One of four jaws that close together in a lathe chuck. It grips bar from 5 to 75 mm at its nose and expands into bores of 50 to 140 mm. The other three sit at 90° and must not foul it on the smallest bar.

Datum: chuck axis and face, z plus toward the work. The slot is 20 wide; ribs on its walls, 13 apart, run from z −3 to −10.98. Below −15.5 it widens to 21, with its floor at −20.5.

A spiral drives it: 8 mm lead, land 4 wide, crest at −15.85, flanks curved from 37 to 63 mm radius. With the nose at radius 9, land middles cross the slot at 39, 47 and 55.

Nose stroke: radius 1.5 to 41. Stay below z 44 and within a 125 mm swing radius. Grip 6 kN at z 16; 8.8 kN at the spiral. Coolant and chips, 4000 rpm. 3,000 yearly.

The teeth have to pass along a spiral whose curvature keeps changing. Each is a crescent 3.8 mm thick: its hollow flank, 64 mm radius, is flatter than the outermost turn, and its bulging flank, 36 mm, is rounder than the innermost. Eight teeth at 8 mm pitch keep at least two at work over the stroke.

The jaw is 70 mm long, so its end swings at 111 mm radius when open. It is 19.98 mm wide, with 8 mm grooves for the ribs and an 11 mm web between them.

The nose is about 3 mm wide between 45 degree bevels, so four noses close to 3 mm. It is ground hollow and leans in 0.03 mm at the top, to offset tipping under grip. Curved risers 19 and 45 mm behind it, with undercut feet, cover the bores between them.

Milled 16MnCr5 bar, case hardened and ground, gives hard guides and teeth on a tough core.

The model, in CadQuery:

```python
"""Jaw 1."""

import cadquery as cq
from math import cos, pi, radians, sin, sqrt, tan

GUIDE_PLAY = 0.02  # the jaw in its slot
EDGE = 0.5  # broken edges
BODY_R = 80
JAWS = 4
SLOT_W = 20
RIB_TOP = -3
RIB_BOTTOM = -11
SLOT_FLOOR = -20.5
DOT_D = 2
DOT_DEPTH = 0.3
DOT_PITCH = 3
JAW_DOTS_X = 76.7
DRILL_POINT = 118
LEAD, LAND_W = 8, 4  # one start, growing anticlockwise: a key turned clockwise closes the jaws; under 2 degrees, so it locks
SPIRAL_START = 39
NOSE_X, JAW_LENGTH, JAW_TOP, JAW_BASE = 9, 70, 32, -15.5
JAW_W = SLOT_W - GUIDE_PLAY
JAW_END = NOSE_X + JAW_LENGTH
NOSE_W, WEB_W = 3, 11
NOSE_R, NOSE_LEAN = 20, 0.03  # ground hollow, and closer at the top by as much as a jaw tips when it grips
STEP_H = 10
INSIDE, OUTSIDE = 1, -1  # the two sets, by the way along x that their steps fall; radii of hollow risers count negative
RISER_FROM_NOSE = {INSIDE: (19, 45), OUTSIDE: (47.5, 22)}  # the outside set grips 47 to 160 mm
STEP_CENTRE = {INSIDE: 0, OUTSIDE: NOSE_X + RISER_FROM_NOSE[OUTSIDE][0] - BODY_R}
STEPS = {way: [(way * (NOSE_X + u - STEP_CENTRE[way]), JAW_TOP - STEP_H * n) for n, u in enumerate(risers, 1)]
         for way, risers in RISER_FROM_NOSE.items()}  # riser's radius, pad's height
PAD_W, PAD_RISE, STEP_CHAMFER = 14.3, 1.2, 1
RELIEF_R, RELIEF_IN, RELIEF_UP, RELIEF_RAMP = 1.6, 0.3, 0.6, 25  # undercut at the foot of each riser
GRIP_UP, GRIP_DEPTH = 5.5, 1.3  # 90 degree groove in each riser
SERRATIONS, SERRATION_FIRST, SERRATION_PITCH, SERRATION_DEPTH = {INSIDE: 10, OUTSIDE: 5}, -12.5, 4.5, 1.6
JAW_TEETH, TOOTH_TIP, TOOTH_PLAY = 8, SLOT_FLOOR + 0.5, 0.2
TOOTH_T = LEAD - LAND_W - TOOTH_PLAY
TOOTH_HOLLOW_R, TOOTH_BULGE_R = 64, 36  # flatter than the outermost turn, rounder than the innermost
TOOTH_Y = LEAD / (2 * pi)  # where the spiral runs square to the slot
FIRST_TOOTH = SPIRAL_START - 3.5 * LEAD
CLOSE = NOSE_X - NOSE_W / 2


def polar(r, angle):
    return r * cos(radians(angle)), r * sin(radians(angle))


def point_length(d):
    return d / 2 / tan(radians(DRILL_POINT / 2))


def drilled(d, depth):
    """A blind hole with the drill's point, going down from z = 0."""
    outline = [(0, 0), (0, -depth - point_length(d)), (d / 2, -depth), (d / 2, 0)]
    return cq.Workplane("XZ").polyline(outline).close().revolve(360, (0, 0, 0), (0, 1, 0))


def dot_places(number, x):
    return [(x, DOT_PITCH * (k - (number - 1) / 2)) for k in range(number)]


def tooth_places(number):
    """The middles of a jaw's teeth: a quarter of the lead further out on each next jaw."""
    return [FIRST_TOOTH + LEAD * (k + (number - 1) / JAWS) for k in range(JAW_TEETH)]


def flank_point(x, r, y):
    """The point at y on a tooth's flank of radius r that stands furthest out at x."""
    return x - r + sqrt(r**2 - (y - TOOTH_Y) ** 2), y


def relief_points(riser, pad):
    """The undercut at a riser's foot: on the pad, both ends and the middle of its arc, on the riser."""
    r, z = riser - RELIEF_IN, pad + RELIEF_UP
    low, middle, high = [(r + u, z + v) for u, v in (polar(RELIEF_R, a) for a in (RELIEF_RAMP - 90, 180, 135))]
    return (low[0] + (pad - low[1]) / tan(radians(RELIEF_RAMP)), pad), low, middle, high, (riser, high[1] + riser - high[0])


number = 1
way = INSIDE

side, shoulder = JAW_W / 2, CLOSE + JAW_W / 2
first, last = sorted(way * (x - STEP_CENTRE[way]) for x in (0, JAW_END + STEP_CHAMFER))

top = JAW_TOP
steps = cq.Workplane("XZ").polyline([(last, TOOTH_TIP), (first, TOOTH_TIP), (first, JAW_TOP)])
for riser, pad in STEPS[way]:
    on_pad, low, middle, high, on_riser = relief_points(riser, pad)
    grip = pad + GRIP_UP
    steps = steps.polyline(
        [(riser - STEP_CHAMFER, top), (riser, top - STEP_CHAMFER), (riser, grip + GRIP_DEPTH),
         (riser - GRIP_DEPTH, grip), (riser, grip - GRIP_DEPTH), on_riser, high],
        includeCurrent=True,
    ).threePointArc(middle, low)
    top = pad - PAD_RISE
    steps = steps.polyline([on_pad, (riser + PAD_W, pad), (riser + PAD_W + PAD_RISE, top)], includeCurrent=True)
steps = (
    steps.polyline([(last - 2 * STEP_CHAMFER, top), (last, top - 2 * STEP_CHAMFER)], includeCurrent=True)
    .close()
    .revolve(360, (0, 0, 0), (0, 1, 0))
    .rotate((0, 0, 0), (0, 0, 1), 90)
    .translate((STEP_CENTRE[way], 0, 0))
)

tooth_end = (SLOT_W + 1) / 2
tooth = (
    cq.Workplane("XY", origin=(0, 0, TOOTH_TIP))
    .moveTo(*flank_point(TOOTH_T / 2, TOOTH_BULGE_R, -tooth_end))
    .threePointArc((TOOTH_T / 2, TOOTH_Y), flank_point(TOOTH_T / 2, TOOTH_BULGE_R, tooth_end))
    .lineTo(*flank_point(-TOOTH_T / 2, TOOTH_HOLLOW_R, tooth_end))
    .threePointArc((-TOOTH_T / 2, TOOTH_Y), flank_point(-TOOTH_T / 2, TOOTH_HOLLOW_R, -tooth_end))
    .close()
    .extrude(JAW_BASE - TOOTH_TIP)
)

# Outline with the bevelled nose
corner = sqrt(JAW_END**2 - side**2)
jaw = (
    cq.Workplane("XY", origin=(0, 0, TOOTH_TIP))
    .moveTo(CLOSE, 0)
    .lineTo(shoulder, -side)
    .lineTo(corner, -side)
    .threePointArc((JAW_END, 0), (corner, side))
    .lineTo(shoulder, side)
    .close()
    .extrude(JAW_TOP - TOOTH_TIP)
)
hollow = (
    cq.Workplane(obj=cq.Solid.makeCone(NOSE_R, NOSE_R - NOSE_LEAN, JAW_TOP - TOOTH_TIP))
    .rotate((0, 0, 0), (0, 0, 1), 180)
    .translate((NOSE_X - NOSE_R, 0, TOOTH_TIP))
)
jaw = jaw.cut(hollow).faces(">Z").edges().chamfer(EDGE)
jaw = jaw.intersect(steps)

# Guide grooves; the foot's edges are broken, to clear the corners under the ribs
groove = (
    cq.Workplane("YZ")
    .polyline([(WEB_W / 2, RIB_TOP), (WEB_W / 2, RIB_BOTTOM), (side - EDGE, RIB_BOTTOM),
               (side, RIB_BOTTOM - EDGE), (side, RIB_TOP)])
    .close()
    .extrude(JAW_END)
)
jaw = jaw.cut(groove).cut(groove.mirror("XZ"))

# Serrations across the nose
serration = (
    cq.Workplane("XZ")
    .polyline([(SERRATION_DEPTH, 0), (-EDGE, SERRATION_DEPTH + EDGE), (-EDGE, -SERRATION_DEPTH - EDGE)])
    .close()
    .extrude(side, both=True)
)
for k in range(SERRATIONS[way]):
    jaw = jaw.cut(serration.translate((NOSE_X, 0, SERRATION_FIRST + SERRATION_PITCH * k)))

# Crescent teeth: all of the underside is cut away but them
underside = cq.Workplane("XY", origin=(0, 0, TOOTH_TIP)).box(
    2 * JAW_END, SLOT_W, JAW_BASE - TOOTH_TIP, centered=(False, True, False)
)
for x in tooth_places(number):
    underside = underside.cut(tooth.translate((x, 0, 0)))
jaw = jaw.cut(underside)

dot = drilled(DOT_D, DOT_DEPTH).rotate((0, 0, 0), (1, 0, 0), 180)
for x, y in dot_places(number, JAW_DOTS_X):
    jaw = jaw.cut(dot.translate((x, y, JAW_BASE)))

result = jaw
```
